At the lowest point of a stainless resin tank, a ball valve with an R1/2 taper thread, 13 mm long, must screw in. The tank's bottom there is flat 1.9 mm sheet with a round hole of 28.2 mm. The valve, a strainer and a hose end hang from this part, about 0.7 kg, and a hand may push the valve's lever with 50 N. Resin or hardener fills the tank and vacuum is drawn on it, so the joint must be tight, and the tank must drain fully. Two tanks a machine make 300 pieces a year.

Sheet of 1.9 mm can't hold a pipe thread, so a turned socket is welded under the hole. I use 304, which welds to the stainless tank and stands the liquids.

A spigot of 28 mm, as high as the sheet is thick, centres it in the 28.2 mm hole. Its end is flush with the tank's floor inside, so no rim holds liquid back. Below it a shoulder of 34 mm bears on the sheet and gives the weld an edge outside.

The body is 20 mm long, which takes the valve's 13 mm of thread with room to tighten the taper. The thread is Rp1/2 to ISO 7, the parallel socket that seals on an R1/2 taper; G1/2 has the same nominal size, but isn't meant to seal in its thread. Around it, 21 mm across its roots, the wall is 6.5 mm; a taper thread spreads its socket, and this resists it.

Bore, thread and outside are all made in one chucking, so the valve hangs square to the shoulder. A 1 mm chamfer eases the lower edge.

The model, in FreeCAD:

```python
"""Outlet boss."""

import FreeCAD as App
import Part
from FreeCAD import Vector

GA14 = 1.9
G12 = 20.955
BOSS_D = 34
BOSS_L = 20
BOSS_SPIGOT = 28


def turned(*profile):
    """A body of revolution about z, from (radius, z) corners."""
    points = [Vector(r, 0, z) for r, z in profile]
    face = Part.Face(Part.makePolygon(points + points[:1]))
    return face.revolve(Vector(0, 0, 0), Vector(0, 0, 1), 360)


def make_outlet_boss():
    # Rp1/2, whose major diameter is that of G1/2
    return turned(
        (G12 / 2, GA14),
        (BOSS_SPIGOT / 2, GA14),
        (BOSS_SPIGOT / 2, 0),
        (BOSS_D / 2, 0),
        (BOSS_D / 2, 1 - BOSS_L),
        (BOSS_D / 2 - 1, -BOSS_L),
        (G12 / 2, -BOSS_L),
    )


result = make_outlet_boss()
Part.show(result)
```
